- Passes the drive from a motor pinion to the gear that bends a robot's wrist, and turns freely between them.
- All three axes lie in one plane. From the idler's axis the pinion (24 teeth) is 100 mm away, and the driven gear (72 teeth) is 160 mm away on the other side.
- Both have module 2.5, a 20 degree pressure angle and a face 24 mm wide, level with the idler's.
- Bearing: double row 3205, 25 x 52 x 20.6 mm, on a fixed stub. It goes in from the open side of the gear case, and its outer face lies level with the gears.
- On the closed side a 33 mm boss reaches 3.4 mm in under the gear, up to the bearing.
- Round room in the case: 152 mm.
- Peak tooth force 955 N at each mesh, before losses, reversing; up to 1,220 rpm, in grease.
- Teeth cannot be ground here. 100 needed yearly.

Both centre distances give 56 teeth: 100 / 1.25 - 24, and 160 / 1.25 - 72. The tip circle is 145 mm, which leaves 3.5 mm all round in the case.

The two tooth forces act the same way on an idler, so the bearing carries 2 x 955 = 1,910 N. The outer ring turns under that load and would creep in a loose seat. I grind the bore to 51.98 mm H6, which gives most pairs a light press fit. The loosest pair, a 51.987 mm ring in a 51.999 mm bore, has 0.012 mm of play, so a ring that slides in by hand must be bonded with retaining compound.

The bearing is 3.4 mm narrower than the gear. That difference becomes a lip on the closed side, a shoulder against which the bearing is pressed. The lip's 46 mm hole passes the 33 mm boss with 6.5 mm to spare.

The body is solid from bore to teeth: a plain blank to turn, and stiff under the press fit. The steel is 42CrMo4, sold hardened and tempered to 300 HB, so hobbing can be the last step. Each tooth is thinned by 0.12 mm for backlash.

The model, in CadQuery:

```python
"""Idler gear."""

import math
import cadquery as cq

GRIP = 0.04  # off the bores that hold seals; the idler's bearing bore takes half

IDLER = (2.5, 56, 24, 52 - GRIP / 2)  # module, teeth, width, bore
BACKLASH = 0.12  # off the teeth of each gear
IDLER_BEARING = (25, 52, 20.6)


def polar(r, degrees):
    return r * math.cos(math.radians(degrees)), r * math.sin(math.radians(degrees))


def tip_radius(module, teeth):
    return module * (teeth / 2 + 1)


def gear_outline(m, count):
    pitch, tip, pressure = m * count / 2, tip_radius(m, count), math.radians(20)
    base, root = pitch * math.cos(pressure), pitch - 1.25 * m
    involute = lambda a: math.tan(a) - a
    half = lambda r: math.degrees((math.pi * m / 2 - BACKLASH) / (2 * pitch) + involute(pressure) - involute(math.acos(min(base / r, 1))))
    middle = (2 * root + tip) / 3
    outline = cq.Workplane("XY").moveTo(*polar(root, -half(root)))
    for k in range(count):
        at = lambda r, a: polar(r, 360 * k / count + a)
        gap = 360 / count - half(root)
        outline = (
            outline.threePointArc(at(middle, -half(middle)), at(tip, -half(tip)))
            .threePointArc(at(tip, 0), at(tip, half(tip)))
            .threePointArc(at(middle, half(middle)), at(root, half(root)))
            .threePointArc(at(root, 180 / count), at(root, gap))
        )
    return outline.close()


module, teeth, width, bore = IDLER

# with a shoulder for its bearing
wheel = (
    gear_outline(module, teeth)
    .extrude(width)
    .faces(">Z")
    .workplane(origin=(0, 0, width))
    .cboreHole(bore - 2 * 3, bore, IDLER_BEARING[2])
    .edges(cq.selectors.NearestToPointSelector((0, 0, width)))
    .chamfer(0.5)
)

result = wheel
```
